Second reduction wheel of a servo, needed 50,000 times a year. It must turn over a fixed obstacle that stands on its own axis. Heights are from the deck.

- Obstacle: reaches 3.4 mm from the axis up to 2.7, then continues as a 4 mm post up to 5.2.
- Driving pinion: 10 teeth, module 0.3, 20 degrees, shift +0.4, at 8.8 mm; full teeth from 1.3 to 3.6. Reduction 4.8 : 1.
- Own steel pinion: pressed in from above, stub teeth 4.06 across between 5.2 and 6.8, with a shoulder at 6.8.
- Neighbours: a wheel below, top at 1.3; a pinion 5.68 mm from the axis, from 3.8 up; a wheel above, underside at 8.0.
- 0.17 N m at stall, 720 rpm, greased.

The teeth must mesh low down, while the pinion can only be held above the post. That makes the wheel a hat: a toothed brim from 2.2 to 3.4 and a crown up to 6.8.

The hollow is 8.4 mm across and 3.2 deep, which clears the obstacle by 0.8 mm at the side. The crown is 10.4 across, 0.48 mm short of the neighbouring pinion, and that leaves a 1 mm wall. The brim ends 0.4 mm below the same pinion.

Forty-eight teeth give 4.8 : 1. They carry 0.17 / 0.00728 = 23 N, or 23 / (1.2 x 0.3) = 64 MPa before tooth form, so brass C360 is enough. It is turned hollow from bar, then hobbed.

The 4.0 mm bore lets the steel stub bite by 0.03 mm a side over 1.2 mm, with a chamfer on top to start it.

The part in CadQuery (millimetres):

```python
"""Second wheel. Heights count from the underside of its brim, 2.2 above the deck."""

import math
import cadquery as cq

LEAD_IN = 0.3


class Gear:
    def __init__(self, module, teeth, shift, pressure_angle, thinned, topped=0):
        self.module = module
        self.teeth = teeth
        self.shift = shift
        self.pressure_angle = pressure_angle
        self.thinned = thinned  # for backlash
        self.topped = topped  # off the diameter, for a land


SECOND_WHEEL = Gear(0.3, 48, -0.05, 20, 0.02)
STUB_CHAMFER = 0.2
SECOND_T = 1.2
SECOND_BORE = 4
HAT_D, HAT_H = 10.4, 4.6
HOLLOW_D, HOLLOW_H = 8.4, 3.2


def polar(radius, degrees):
    return radius * math.cos(math.radians(degrees)), radius * math.sin(math.radians(degrees))


def tip_d(gear):
    return gear.module * (gear.teeth + 2 + 2 * gear.shift) - gear.topped


def tooth_gaps(gear, thickness):
    """All gaps of an involute gear that has a tooth on +X."""
    alpha = math.radians(gear.pressure_angle)
    pitch_r = gear.module * gear.teeth / 2
    base_r, root_r = pitch_r * math.cos(alpha), pitch_r - (1.25 - gear.shift) * gear.module
    end_r = tip_d(gear) / 2 + 0.05
    middle = 180 / gear.teeth

    def flank(radius, side):
        roll = math.acos(base_r / radius)
        tooth = (math.pi / 2 + 2 * gear.shift * math.tan(alpha) - gear.thinned / gear.module) / gear.teeth
        tooth += math.tan(alpha) - alpha - math.tan(roll) + roll
        return polar(radius, middle + side * (middle - math.degrees(tooth)))

    radii = [root_r + (end_r - root_r) * k / 4 for k in range(5)]
    gap = (
        cq.Workplane("XY")
        .moveTo(*flank(root_r, 1))
        .spline([flank(r, 1) for r in radii[1:]], includeCurrent=True)
        .lineTo(*polar(end_r + gear.module, middle))
        .lineTo(*flank(end_r, -1))
        .spline([flank(r, -1) for r in radii[-2::-1]], includeCurrent=True)
        .close()
        .extrude(thickness)
        .val()
    )
    return cq.Workplane("XY").polarArray(0, 0, 360, gear.teeth).eachpoint(lambda loc: gap.moved(loc))


def turned(points):
    """A turned piece, from the (diameter, height) points of half its section."""
    return (
        cq.Workplane("XZ")
        .polyline([(d / 2, z) for d, z in points])
        .close()
        .revolve(360, (0, 0, 0), (0, 1, 0))
    )


wheel_d = tip_d(SECOND_WHEEL)
wheel = turned([
    (HOLLOW_D, 0), (wheel_d, 0), (wheel_d, SECOND_T), (HAT_D, SECOND_T), (HAT_D, HAT_H - LEAD_IN), (HAT_D - 2 * LEAD_IN, HAT_H),
    (SECOND_BORE + 2 * STUB_CHAMFER, HAT_H), (SECOND_BORE, HAT_H - STUB_CHAMFER), (SECOND_BORE, HOLLOW_H), (HOLLOW_D, HOLLOW_H),
]).cut(tooth_gaps(SECOND_WHEEL, SECOND_T))

result = wheel
```
